A contactor's 230 V magnet coil sits on a core that is live at 600 V. This part encloses the winding and holds its terminals. Measure from the core's axis and the part's lower end.

Requirements:
- Enclose a winding of 51 mm inner and 91 mm outer diameter, from 2.5 to 66 mm up. It is wound on a tube of 46 mm bore and 51 mm outside, 68.5 mm long.
- Hold two round brass terminals, 10 mm in diameter, lying radially from 48 to 58 mm out, 25 mm up. They stand 54 degrees either side of the direction facing away from the frame's upright.
- The upright's face is 53 mm from the axis.
- The frame's seat lies 2 mm below the part. It has a hole 11 mm in diameter and 8 mm deep, 27 mm toward the upright and 26 mm to the right, seen from above with the upright ahead, to stop the coil turning.
- Fill all air spaces round the wire; at least 2 mm of insulation outside it.
- 2,000 a year.

Air round the wire would hold heat and moisture, so the case is epoxy cast directly round the wound former and the terminals. It is cast under vacuum, because resin poured in open air would trap air between the turns of a winding 20 mm deep.

The outside is 96 mm across at the top and widens by 1 degree of draft to about 98.4 mm at the bottom. That leaves 2.5 mm of resin over the winding at its thinnest and 3.8 mm of air to the upright.

Two pads, 20 mm wide at the foot, grow out of the round wall to back the terminals. The brass stands slightly proud of them, so a ring lug clamps on metal and not on resin. Behind each terminal 2.5 mm of resin remains before the winding.

A peg under the case, 10 mm at its root and 9.4 mm at its tip, keeps the coil from turning when its leads are pulled or the panel shakes. It is 8 mm long, enters the frame by 6 mm and stays 2 mm off the hole's floor. The lower and upper rims are rounded by 1.5 mm.

CAD program (FreeCAD, mm):

```python
"""Coil case."""

import FreeCAD as App
import Part
from FreeCAD import Vector
from math import hypot, radians, sqrt, tan

MOULD_DRAFT = 1
CORE_L = 70.5
WAVE_T, COIL_D, COIL_BORE, RESIN = 2, 96, 46, 2.5
COIL_H = CORE_L - WAVE_T
POST_D = 10
POST_L = 10
POST_Z = 25
POST_ANGLES = (-144, -36)
KEY_AT, KEY_D, KEY_L = (26, 27), 10, 8  # a peg under the coil stands in the frame and keeps it from turning

PAD_W = 20
PAD_END = COIL_D / 2 + POST_L - 0.5
PAD_R = 3.5
DRAFT_IN = COIL_H * tan(radians(MOULD_DRAFT))

POSTS_AT = [
    App.Placement(Vector(0, 0, 0), App.Rotation(Vector(0, 0, 1), angle))
    * App.Placement(Vector(COIL_D / 2, 0, POST_Z), App.Rotation(Vector(0, 1, 0), 90))
    for angle in POST_ANGLES
]


def make_plan(inset, z):
    """Outline of the case at height z, drawn in by inset from the outline at the foot."""
    radius = COIL_D / 2 + DRAFT_IN - inset
    side = PAD_W / 2 - inset

    # the rounding between the round wall and the side of a pad
    reach = COIL_D / 2 + DRAFT_IN + PAD_R
    root_y = PAD_W / 2 + PAD_R
    root_x = sqrt(reach**2 - root_y**2)
    root_r = PAD_R + inset
    mid_x, mid_y = -root_x / reach, -root_y / reach - 1
    mid_l = hypot(mid_x, mid_y)

    # the rounding of a pad's outer corner
    corner_x, corner_y = PAD_END - PAD_R, PAD_W / 2 - PAD_R
    corner_r = PAD_R - inset

    half = [
        (root_x * radius / reach, root_y * radius / reach),
        (root_x + root_r * mid_x / mid_l, root_y + root_r * mid_y / mid_l),
        (root_x, side),
        (corner_x, side),
        (corner_x + corner_r * sqrt(0.5), corner_y + corner_r * sqrt(0.5)),
        (PAD_END - inset, corner_y),
    ]

    edges = []
    for angle, wall_y in zip(POST_ANGLES, (-radius, radius)):  # terminal pads
        turn = App.Rotation(Vector(0, 0, 1), angle)
        a = [turn.multVec(Vector(x, -y, z)) for x, y in half]
        b = [turn.multVec(Vector(x, y, z)) for x, y in half]
        edges += [
            Part.Arc(a[0], a[1], a[2]).toShape(),
            Part.LineSegment(a[2], a[3]).toShape(),
            Part.Arc(a[3], a[4], a[5]).toShape(),
            Part.LineSegment(a[5], b[5]).toShape(),
            Part.Arc(b[5], b[4], b[3]).toShape(),
            Part.LineSegment(b[3], b[2]).toShape(),
            Part.Arc(b[2], b[1], b[0]).toShape(),
            # the pads mirror each other across the YZ plane
            Part.Arc(b[0], Vector(0, wall_y, z), Vector(-b[0].x, b[0].y, z)).toShape(),
        ]
    return Part.Wire(edges)


def make_winding():
    """Room for the winding, open to the bore."""
    winding = Part.makeCylinder(COIL_D / 2 - RESIN, COIL_H - 2 * RESIN, Vector(0, 0, RESIN))
    # two sleeved tails lead through the resin to the terminals
    tails = [
        Part.makeCylinder(1, 2 * RESIN, Vector(0, 0, -2 * RESIN)).transformed(at.toMatrix())
        for at in POSTS_AT
    ]
    return winding.multiFuse(tails)


case = Part.makeLoft([make_plan(0, 0), make_plan(DRAFT_IN, COIL_H)], True, True)
case = case.makeFillet(1.5, [e for e in case.Edges if e.BoundBox.ZLength < 0.1])

key = Part.makeCone(KEY_D / 2 - 0.3, KEY_D / 2, KEY_L, Vector(KEY_AT[0], KEY_AT[1], -KEY_L))
case = case.fuse(key).removeSplitter()

case = case.cut(Part.makeCylinder(COIL_BORE / 2 + RESIN, COIL_H + 2, Vector(0, 0, -1)))
case = case.cut(make_winding())
for at in POSTS_AT:
    case = case.cut(Part.makeCylinder(POST_D / 2, POST_L).transformed(at.toMatrix()))

result = case.removeSplitter()
Part.show(result)
```
